Behind the wearer's back, one flat piece ties the chest belt and the battery case to an exoskeleton's pelvic frame. Heights are from the hip axis, widths from the middle. The frame offers a boss 52 mm wide, from 103 to 165 mm up, with M6 threads at ±15 mm, 116 and 152 mm up. The chest belt's M4 screws sit at ±80 mm, 233 and 277 mm up, and come from the front. The case's M4 screws sit at ±80 mm, 181 and 261 mm up, and come from behind. When both hips drive at full torque, the belt pulls forward with 863 N at 255 mm. A foam pad is bonded to the front. Mass matters, as the wearer carries it. Fifty are needed each year.

The belt's pull bends the plate about its upper frame screws: 863 x 0.103 = 89 N m. Sheet 4.76 mm thick is about 154 mm wide there. Less the two holes, that gives some 167 MPa on average. The stress crowds toward the two screws, so I want the strength of 7075 and not 6061.

The outline follows the load. It is about 79 mm wide just above its rounded bottom corners, near the boss, and flares to 190 mm to reach the outer screws. A window of 84 x 76 mm takes out about 84 g. Level with it, 106 mm of width remains and carries about 134 MPa.

All belt and case screws get M4 threads in the plate itself, so there are no loose nuts. Everything is flat, so laser cutting makes the outline and the clearance holes in one pass. The threads follow in a jig, then the plate is anodised.

The model, in CadQuery:

```python
"""Back plate."""

import cadquery as cq


def pairs(xs, y):
    return [(x, way * y) for x in xs for way in (1, -1)]


CLEAR = {3: 3.4, 4: 4.5, 5: 5.5, 6: 6.6}
WAIST_Z = 134
BEAM_BOSS = 52
BACK_PLATE, BACK_PLATE_Z, BACK_SCREWS = (190, 190, 4.76), 104, pairs([-15, 15], 18)
CHEST_Z = 255
CHEST_SCREWS = pairs([-80, 80], 22)
CASE_Z = 293
CASE_FEET = pairs([-80, 80], 40)
CASE_FEET_Y = -72


def shifted(points, dx, dy=0):
    return [(x + dx, y + dy) for x, y in points]


BACK_MID = BACK_PLATE_Z + BACK_PLATE[1] / 2


def make_back_plate():
    """X across, Y up from the hip axis."""
    width, height, t = BACK_PLATE
    radius = 18
    corners = [
        (BEAM_BOSS / 2, BACK_PLATE_Z + radius),
        (width / 2 - radius, BACK_MID - 20),
        (width / 2 - radius, BACK_PLATE_Z + height - radius),
    ]
    window = (
        cq.Workplane("XY")
        .center(0, BACK_MID + 32)
        .rect(84, 76)
        .extrude(t)
        .edges("|Z")
        .fillet(12)
    )
    return (
        cq.Workplane("XY")
        .polyline(corners + [(-x, y) for x, y in corners[::-1]])
        .close()
        .offset2D(radius)
        .extrude(t)
        .cut(window)
        .faces(">Z")
        .workplane(origin=(0, 0, 0))
        .pushPoints(shifted(BACK_SCREWS, 0, WAIST_Z))
        .hole(CLEAR[6])
        .faces(">Z")
        .workplane(origin=(0, 0, 0))
        .pushPoints(shifted(CHEST_SCREWS, 0, CHEST_Z) + shifted(CASE_FEET, 0, CASE_Z + CASE_FEET_Y))
        .hole(4)
    )


result = make_back_plate()
```
